This piece closes the base of a small robot arm: it holds the base gearbox down and gives the turntable a track to slide on, while the arm tries to lift the gearbox by its centre with up to 24 N. Heights are from the table and positions from the turning axis: three base posts, drilled for 2.6 mm tapping screws, end at 33.3 mm at (-35, 0), (21, -32) and (21, 32); the gearbox's flat face is at 36 mm, with a 37.6 mm round recess in its middle whose 33.7 mm gear is fitted from above afterwards. The 8.9 mm pinion that drives this gear stands in an opening of the same face at (2.6, 19.7) and ends at 35.8 mm. The turntable's 100 mm skirt runs at 40 mm and its 34.6 mm hub comes down to 36.3 mm, and its four screw bosses, 34.6 mm from the axis, come down to 38.7 mm; beyond x = 32 the battery box is 34 mm high, beyond x = 41 its cells reach 36.3 mm and stand above 34 mm out to y = ±26, and 60,000 are needed a year.

Two heights govern the piece: it must press at 36 mm and carry at 40 mm. I make it one ABS moulding, so that both come from the same tool.

The track is a rim 100 mm across and 2.3 mm wide, standing 1.6 mm above the deck, which keeps the deck 0.3 mm clear of the turntable's screw bosses. Putting it at the largest radius keeps the lifting force low. The deck is 1.6 mm thick. Under it a ring of 42 mm outside diameter bears on the gearbox just outside the recess and passes 0.2 mm over the pinion, and four ribs tie the ring to the rim.

The 35 mm bore lets the 33.7 mm gear through and then guides the turntable's hub with 0.4 mm of play. Three bosses reach down to the posts, and their 2.6 x 10 screws sink below the deck, clear of the turntable. On the battery side the skirt is cut away over 56 mm up to the deck's underside at 36.8 mm, which leaves 0.5 mm over the largest cells.

The model, in FreeCAD:

```python
"""Retainer."""

import math
import FreeCAD as App
import Part
from FreeCAD import Vector

DRAFT, LEAD_IN = 0.6, 0.3
WALL, THIN = 1.8, 1.6
CLEAR = 2.9
HEAD_ROOM = 5.4
SEAT_BOSS = 8.4
DRUM_D = 100
BOX_FRONT = 32
BOX_H = 34
POSTS = [(-35, 0), (21, -32), (21, 32)]
PLATE_Z = 9
PLATE_PITCH = 8
PLATES = 3
POST_TOP = PLATE_Z + PLATES * PLATE_PITCH + 0.3
BASE_GEAR_FACE = 36
RETAINER_TOP, RETAINER_DECK, RETAINER_BORE = 40, 38.4, 35
ORIGIN = (0, 0)


def cone(r0, r1, z0, z1, place):
    """A round block about z, of radius r0 at height z0 and r1 at z1."""
    base, way = Vector(place[0], place[1], z0), Vector(0, 0, z1 - z0)
    if r0 == r1:
        return Part.makeCylinder(r0, abs(z1 - z0), base, way)
    return Part.makeCone(r0, r1, abs(z1 - z0), base, way)


def post(d, z0, z1, place=ORIGIN, lead=0, draft=DRAFT):
    """A round boss, d across at its foot z0, with a lead-in at its tip."""
    way, r = math.copysign(1, z1 - z0), d / 2 - abs(z1 - z0) * math.tan(math.radians(draft))
    body = cone(d / 2, r, z0, z1 - way * lead, place)
    if lead:
        body = body.fuse(cone(r, r - lead, z1 - way * lead, z1, place))
    return body


def bore(d, z0, z1, place=ORIGIN, lead=0, draft=0):
    """A hole, d across at its mouth z0, with a lead-in there."""
    way, r = math.copysign(1, z1 - z0), d / 2 - abs(z1 - z0) * math.tan(math.radians(draft))
    body = cone(d / 2, r, z0 + way * lead, z1, place)
    if lead:
        body = body.fuse(cone(d / 2 + lead, d / 2, z0, z0 + way * lead, place))
    return body


def notch(centre, width, z0, z1, x0, x1, draft=2):
    """A slot along x that is open at z0, width across at its end z1."""
    wide = width / 2 + abs(z1 - z0) * math.tan(math.radians(draft))
    corners = [(centre - wide, z0), (centre + wide, z0), (centre + width / 2, z1), (centre - width / 2, z1)]
    points = [Vector(x0, y, z) for y, z in corners]
    return Part.Face(Part.makePolygon(points + points[:1])).extrude(Vector(x1 - x0, 0, 0))


def spoke(angle, r0, r1, width, z0, z1, draft=DRAFT):
    """A straight rib from r0 to r1, hanging from z0 down to z1. It narrows by the draft on its way."""
    depth = z0 - z1
    inset = depth * math.tan(math.radians(draft))
    half = width / 2
    rib = Part.makeWedge(r0, 0, -half, -half + inset, r0 + inset,
                         r1, depth, half, half - inset, r1 - inset)
    # the wedge narrows along its y, which is turned to point down
    turn = App.Rotation(Vector(0, 0, 1), angle) * App.Rotation(Vector(1, 0, 0), -90)
    rib.Placement = App.Placement(Vector(0, 0, z0), turn)
    return rib


def make_retainer():
    under = RETAINER_DECK - THIN
    retainer = post(DRUM_D, RETAINER_TOP, BOX_H)
    retainer = retainer.cut(bore(DRUM_D - 2 * WALL, BOX_H, under, draft=DRAFT))
    retainer = retainer.cut(bore(DRUM_D - 2 * WALL - 1, RETAINER_TOP, RETAINER_DECK))
    retainer = retainer.cut(notch(0, 56, BOX_H, under, BOX_FRONT, DRUM_D))  # clears the cells

    ribs = [post(RETAINER_BORE + 7, under, BASE_GEAR_FACE)]  # holds the gearbox down
    for angle in (90, 135, 225, 270):
        ribs.append(spoke(angle, RETAINER_BORE / 2 + 2, DRUM_D / 2 - 1, 1.3, under, BASE_GEAR_FACE))
    bosses = [post(SEAT_BOSS + 0.4, under, POST_TOP, p, lead=0.6) for p in POSTS]
    retainer = retainer.multiFuse(ribs + bosses).removeSplitter()

    retainer = retainer.cut(bore(RETAINER_BORE, RETAINER_DECK, BASE_GEAR_FACE, lead=LEAD_IN, draft=DRAFT))
    for p in POSTS:
        retainer = retainer.cut(bore(HEAD_ROOM, RETAINER_DECK, POST_TOP + 2, p, draft=DRAFT))
        retainer = retainer.cut(bore(CLEAR, POST_TOP + 2, POST_TOP, p))
    return retainer.removeSplitter()


result = make_retainer()
Part.show(result)
```
